A servo rotor's magnets sit on two steel packs, each 33 mm long, built from thin sheets. Design the sheet.

On the shaft's axis:
- Shaft: 18.03 mm seat with one straight keyway, 3 mm wide and 0.9 mm deep, that serves both packs.
- Magnets: six per pack, evenly spaced, each a 52° arc with an inner radius of 11.78 mm. They are bonded on and need placing round the pack.
- The magnets of the rear pack must stand 10° round from those of the front one.

Peak torque is 7.6 Nm for both packs together, at up to 6,000 rpm. The flux in the sheets is nearly steady. We build 6,000 motors a year.

With 66 sheets per pack, nearly 800,000 sheets a year call for a stamping die, and one sheet for both packs saves a second one. The inner key therefore sits 5° from the middle of a pole. Turn one pack over on the same keyway and its poles move to the other side, 10° from the first.

The steel is M400-50A, 0.5 mm thick, which is fine enough for nearly steady flux. A bonding varnish on the strip lets the sheets be baked into a pack.

The outside is 23.5 mm, which leaves 0.03 mm for glue under the magnets. Six ribs, 0.8 mm high and 1.3 mm wide, stand in the gaps between them and set their places. The bore is 18 mm, 0.03 mm tighter than the shaft, and this press fit grips far harder than 7.6 Nm asks. The key, 2.8 mm wide and 0.7 mm high, only has to set the angle. At each of its roots the die cuts a round relief of 0.25 mm radius, centred 1.5 mm from the key's middle line, where the keyway's edge comes. Plain 0.25 mm radii there would reach 0.3 mm out from the flanks, where the keyway leaves 0.1 mm, and cut nearly 0.1 mm into the keyway's sharp edges. The reliefs clear those edges by 0.1 mm even when the key lies against one side, so the shaft needs no chamfer, and they leave 0.2 mm of straight flank to set the angle by. Bore and outline are cut in one stroke, so they run true.

The model, in CadQuery:

```python
"""Rotor lamination."""

import math
import cadquery as cq

CORE_SEAT_D = 18
POLES = 6
SHEET = 0.5
CORE_D = 23.5
SKEW = 10
CORE_KEY = (2.8, 0.7)
CORE_KEYWAY = (3, 0.9)  # in the shaft; width and depth
MAGNET_ARC = 52
RIB_H = 0.8
tan = lambda degrees: math.tan(math.radians(degrees))

sheet = cq.Workplane("XY").circle(CORE_D / 2).circle(CORE_SEAT_D / 2).extrude(SHEET)

ribs = (  # ribs that place the magnets
    cq.Workplane("XY")
    .polarArray(CORE_D / 2, 180 / POLES - SKEW / 2, 360, POLES)
    .rect(2 * RIB_H, CORE_D * tan((360 / POLES - MAGNET_ARC) / 2) - 0.3)
    .extrude(SHEET)
)

key = (
    cq.Workplane("XY")
    .center(CORE_SEAT_D / 2, 0)
    .rect(2 * CORE_KEY[1], CORE_KEY[0])
    .extrude(SHEET)
    .edges("|Z and <X")
    .fillet(SHEET / 2)
)

reliefs = (  # reliefs at the key's roots, clear of the keyway's sharp edges
    cq.Workplane("XY")
    .pushPoints([(CORE_SEAT_D / 2, side * CORE_KEYWAY[0] / 2) for side in (-1, 1)])
    .circle(SHEET / 2)
    .extrude(SHEET)
)

result = sheet.union(ribs).union(key).cut(reliefs)
```
